- Clamps the outer ring of the last bearing in a robot's wrist, and holds the seal in front of it.
- Datum: the bearing's front face. It stands 0.15 mm proud of the housing.
- Bearing: 90 mm outside; its inner ring, which turns, is 74 mm across at the front.
- Housing: 104 mm across, with lugs for four M4 threads on a 100 mm circle at 45°.
- Seal: 68 × 80 × 7 mm, pressed in from the front.
- A turning tool mount, 102 mm across, faces the cap at 14 mm.
- A 4 mm gauge checks the axis's zero at radius 46 mm, 15° from the first axis.
- Tilting moment: 7 N m at rest, about 20 when braking.
- 400 a year.

The cap is flat, so it starts as 10 mm plate in 6061, laser-cut to the housing's outline with its four lugs. Only the accurate features go on the mill.

The thickness is the 7 mm seal plus a 3 mm shoulder behind it. It leaves 4 mm to the turning tool mount. The seal's seat is bored to 80 mm, and the through hole is 77 mm. That hole clears the turning inner ring by 1.5 mm all round, while the metal outside it presses on the outer ring.

Because the bearing stands 0.15 mm proud, the four M4 screws clamp the ring before the cap can touch the housing. They bear at half thickness in counterbores, so their heads lie 1 mm below the surface. A reamed 4 mm hole goes right through at the gauge's place. The screws alone can't locate the cap: their 4.5 mm holes leave 0.25 mm of play at radius 50 mm, which puts the zero out by up to 0.3° either way and shifts it whenever the cap is refitted. So two 3 × 10 mm dowels are pressed 5 mm deep into its back. They sit at radius 48.5 mm, in the middle of the housing's 7 mm wall, with 2 mm of metal on each side. They stand at 90° and 255°, because an opposite pair would also let the cap go on half a turn round. The gauge's hole is reamed from the back in the same clamping as theirs. The housing's designer is asked for two holes to match, reamed to 3.03 mm and 6 mm deep. The 0.03 mm of play there, over the 96 mm between the dowels, holds the zero to 0.02° either way. The edges are tumbled and the cap is painted.

The model, in CadQuery:

```python
"""Bearing cap."""

import math
import cadquery as cq

LEAD = 0.5  # lead-in chamfer of bores and spigots
DRILL_POINT, REAMING = 140, 0.2  # a drill's angle, and what it leaves on the diameter for the reamer


def polar(radius, angle, centre=(0, 0)):
    return (centre[0] + radius * math.cos(math.radians(angle)), centre[1] + radius * math.sin(math.radians(angle)))


def reamed(d, depth):
    """A hole for a dowel, upwards from z = 0; the drill goes 1 deeper than the reamer."""
    core, foot = (d - REAMING) / 2, depth + 1
    tip = foot + core / math.tan(math.radians(DRILL_POINT / 2))
    profile = [(0, -0.5), (d / 2, -0.5), (d / 2, depth), (core, depth), (core, foot), (0, tip)]
    return cq.Workplane("XZ").polyline(profile).close().revolve(360, (0, 0), (0, 1))


FLANGE_PIN = 15  # the angle of the tool's dowel, on the screws' circle
ZERO_PIN_D, ZERO_PIN_R = 4, 46
WRIST_R = 52
CAP_T = 10
CAP_CIRCLE = 100
LUG_R = 5.5
LUG_FILLET = 6
SEAL_D, SEAL_DEPTH = 80, 7
CAP_BORE = 77
SCREW_HOLE, SCREW_HEAD, SCREW_GRIP = 4.5, 8.5, 5
CAP_DOWELS = [polar(48.5, a) for a in (90, 255)]  # in the back; not opposite, so that the cap goes on only one way

# the fillets between rim and lugs: their centres' radius, and their angles seen from the cap's and the lug's centre
lug_at = CAP_CIRCLE / 2
fillet_at = WRIST_R + LUG_FILLET
rim_angle = math.degrees(math.acos((fillet_at**2 + lug_at**2 - (LUG_R + LUG_FILLET) ** 2) / (2 * fillet_at * lug_at)))
fx, fy = polar(fillet_at, rim_angle)
lug_angle = math.degrees(math.atan2(fy, fx - lug_at))
middle = (rim_angle + lug_angle) / 2

outline = cq.Workplane("XY").moveTo(*polar(WRIST_R, 45 - rim_angle))
for a in (45, 135, 225, 315):
    lug = polar(lug_at, a)
    outline = (
        outline
        .threePointArc(polar(LUG_FILLET, a + 180 - middle, polar(fillet_at, a - rim_angle)), polar(LUG_R, a - lug_angle, lug))
        .threePointArc(polar(LUG_R, a, lug), polar(LUG_R, a + lug_angle, lug))
        .threePointArc(polar(LUG_FILLET, a + 180 + middle, polar(fillet_at, a + rim_angle)), polar(WRIST_R, a + rim_angle))
        .threePointArc(polar(WRIST_R, a + 45), polar(WRIST_R, a + 90 - rim_angle))
    )

cap = (
    outline.close().extrude(CAP_T)
    # seat of the seal
    .faces(">Z").workplane(origin=(0, 0, 0))
    .cboreHole(CAP_BORE, SEAL_D, SEAL_DEPTH)
    .faces(">Z").edges("%CIRCLE")
    .filter(lambda e: abs(e.radius() - SEAL_D / 2) < 0.01)
    .chamfer(LEAD)
    # screws
    .faces(">Z").workplane(origin=(0, 0, 0))
    .polarArray(CAP_CIRCLE / 2, 45, 360, 4)
    .cboreHole(SCREW_HOLE, SCREW_HEAD, CAP_T - SCREW_GRIP)
    # gauge pin
    .faces(">Z").workplane(origin=(0, 0, 0))
    .pushPoints([polar(ZERO_PIN_R, FLANGE_PIN)])
    .hole(ZERO_PIN_D)
)

for x, y in CAP_DOWELS:
    cap = cap.cut(reamed(3, 5).translate((x, y, 0)))

result = cap
```
